- Right half of a small drone's ball-shaped camera housing, which the owner tilts by hand from level to 60° down and which must then stay put.
- Datum: ball centre on the tilt axis; x aft, y right, z up, camera level, mm.
- Other half: meets at y 0. Its 5.0 pivot ends at y 4.76 and takes a 1.7 screw along the axis; a second screw enters at x 5, z -9.
- Fixed neck from above: 9.2 fore and aft, 7.6 across. Its hub ends at y 3.6. An O-ring 5 × 1.5 round the pivot must be squeezed by a fifth against it.
- Camera board: 17 × 17 × 1.0, front face at x -7.8. Its lens barrel sits in the bezel's bore, which holds the board up and down.
- Lens bezel: 17.4 high, 11.4 wide, centred at z -1.2, with a 1.0 flange, 18.4 high and 13.3 wide, whose front is at x -11.3.
- Mounting tray: 19.5 above the centre.
- 100,000 a year; knocks and dry weather.

A sphere keeps the same gap to the tray at every tilt. Its radius of 16.7 mm closes round the board and leaves 2.8 mm above. The shell is ABS, 1.2 mm thick, with a flat at y 15.8.

Friction comes from one boss on the tilt axis. It ends at y 4.76, about 1.2 mm from the hub, so tightening the axial screw squeezes the 1.5 mm ring by a fifth and then stops on the pivot. The squeeze does not depend on how hard the screw is turned.

The neck passes through a slot whose two ends are the tilt stops. They lie 92° apart on the ball: 60° for the tilt and 32° for the neck's own width.

Two ribs carry slots for the camera board and the bezel's flange, so both are trapped when the halves close and need no screws. The two screw heads sit in deep wells. All of it draws along the tilt axis, which makes this a simple two-part mould.

CAD program (build123d, mm):

```python
"""Ball right, about the ball's centre, with x aft, y down and z to the right: the brief's y is z here, and its z is -y."""

import math
from build123d import *

WALL = 1.2
RIB_DRAFT = 0.6
PILOT_D, CLEAR_D, BOSS_D, SINK_D, WELL_D = 1.35, 1.9, 3.8, 3.8, 6.0
LEFT = -1
RIGHT = 1
BALL_Z = -42.5
BALL_R = 16.7
BALL_FLAT = 15.8
BALL_RINGS = [9.0, 12.0, 14.3]
BRACKET_LOW = -23
NECK = (9.2, 7.6)
TILT, PIVOT_D, PIVOT_BOSS_D, FRICTION_GAP = 60, 5.0, 7.8, 1.2
NECK_HALF = NECK[1] / 2 - (BRACKET_LOW - BALL_Z) * math.tan(math.radians(RIB_DRAFT))
BALL_SCREW = (5, -9)
BEZEL, BEZEL_R, BEZEL_DROP, BEZEL_X, BEZEL_FLANGE = (11.4, 17.4), 4.6, 1.2, (-17, -10.3), 1.0
CAMERA_BOARD = 17
CAMERA_BOARD_X = (-7.8, -6.8)


def slope(angle):
    return math.tan(math.radians(angle))


def polar(radius, angle):
    return radius * math.cos(math.radians(angle)), radius * math.sin(math.radians(angle))


class Peg(BasePartObject):
    """A boss or hole along z: d across at z0, narrowing by its draft toward z1."""

    def __init__(self, d, z0, z1, draft=RIB_DRAFT, mode=Mode.ADD):
        base, h = Plane((0, 0, z0), x_dir=(0.8, 0.6, 0), z_dir=(0, 0, z1 - z0)), abs(z1 - z0)
        solid = Solid.make_cone(d / 2, d / 2 - h * slope(draft), h, base) if draft else Solid.make_cylinder(d / 2, h, base)
        super().__init__(solid, mode=mode)


class Rib(BasePartObject):
    """A rib or pocket along z: x and y give its sides at z0, and it narrows by its draft toward z1."""

    def __init__(self, x, y, z0, z1, draft=RIB_DRAFT, mode=Mode.ADD):
        (x0, x1), (y0, y1) = (sorted(v) if isinstance(v, tuple) else (-v / 2, v / 2) for v in (x, y))
        ends = ((0, z0), (abs(z1 - z0) * slope(draft), z1))
        rims = [Wire.make_polygon([(x0 + t, y0 + t, z), (x1 - t, y0 + t, z), (x1 - t, y1 - t, z), (x0 + t, y1 - t, z)]) for t, z in ends]
        super().__init__(Solid.make_loft(rims, ruled=True), mode=mode)


def ball_openings(side):
    """The neck's slot, whose ends stop the tilt, and the bezel's opening."""
    up = -side
    with BuildPart() as openings:
        with BuildSketch():
            edge = NECK[0] / 2 - (BRACKET_LOW - BALL_Z - BALL_R) * slope(RIB_DRAFT) + 0.03
            behind = Vector(polar(edge, -TILT))
            corners = [(-edge, 0), (0, -edge), tuple(behind)[:2], tuple(behind + Vector(polar(22, 90 - TILT)))[:2], (12, 22), (-edge, 22)]
            Polygon(*((x, up * high) for x, high in corners[::up]), align=None)
        extrude(amount=NECK[1] / 2 + 0.2)
        with BuildSketch(Plane.YZ.offset(-20)):
            with Locations((-up * BEZEL_DROP, 0)):
                RectangleRounded(BEZEL[1] + 0.15, BEZEL[0] + 0.15, BEZEL_R)
        extrude(amount=12)
    return openings.part


side = RIGHT

up, inner = -side, BALL_R - WALL
at = lambda x, high: (x, up * high)
with BuildPart() as room:
    Sphere(inner, rotation=(0, 0, 20))
    Rib(40, 40, BALL_FLAT - WALL, 20, 0, mode=Mode.SUBTRACT)
with BuildPart() as inside:
    if side == LEFT:
        Peg(PIVOT_BOSS_D, BALL_R, NECK_HALF + 0.04)
    else:
        Peg(PIVOT_BOSS_D + 0.2, BALL_R, NECK_HALF + FRICTION_GAP - 0.04)
    with Locations(at(*BALL_SCREW)):
        Peg(BOSS_D + 0.2 if side == LEFT else WELL_D + 0.1, BALL_R, 0)
    for high in (-4.5, 2.6):  # ribs, slotted for the bezel's flange and the camera's board
        with Locations(at(0, high)):
            Rib((-14, CAMERA_BOARD_X[1] + 1.2), WALL, BALL_R, BEZEL[0] / 2 + 0.1)
    Rib((BEZEL_X[1] - BEZEL_FLANGE - 0.05, BEZEL_X[1] + 0.05), 20, 0, BEZEL[0] / 2 + 1.1, 0, mode=Mode.SUBTRACT)
    Rib((CAMERA_BOARD_X[0] - 0.05, CAMERA_BOARD_X[1] + 0.05), 20, 0, CAMERA_BOARD / 2 + 0.1, 0, mode=Mode.SUBTRACT)
    Rib(40, 40, BALL_FLAT - WALL / 2, 20, 0, mode=Mode.SUBTRACT)
    Sphere(BALL_R - WALL / 2, rotation=(0, 0, 20), mode=Mode.INTERSECT)
with BuildPart() as half:
    with BuildSketch(Plane.XZ):
        Circle(BALL_R)
        Rectangle(BALL_R, BALL_FLAT, align=Align.MIN, mode=Mode.INTERSECT)
        with Locations(*((math.sqrt(BALL_R**2 - z**2) - 0.3, z - 0.1) for z in BALL_RINGS)):
            Rectangle(2, 2, align=Align.MIN, mode=Mode.SUBTRACT)
    revolve(axis=Axis.Z)
    add(room.part, mode=Mode.SUBTRACT)
    add(ball_openings(side), mode=Mode.SUBTRACT)
    add(inside.part)
    if side == LEFT:
        Peg(PIVOT_D, NECK_HALF + 0.1, 0.04 - NECK_HALF - FRICTION_GAP, 0.5)
        Peg(PILOT_D, -6, 2.4, 0, mode=Mode.SUBTRACT)
        Peg(SINK_D + 0.2, BALL_FLAT, NECK_HALF + WALL, mode=Mode.SUBTRACT)
        with Locations(at(*BALL_SCREW)):
            Peg(PILOT_D, 0, 8, 0, mode=Mode.SUBTRACT)
    else:
        for place, seat in (((0, 0), NECK_HALF + FRICTION_GAP + WALL), (at(*BALL_SCREW), WALL)):
            with Locations(place):
                Peg(SINK_D + 0.2, BALL_FLAT, seat, mode=Mode.SUBTRACT)
                Peg(CLEAR_D, BALL_FLAT, 0, 0, mode=Mode.SUBTRACT)

result = half.part
```
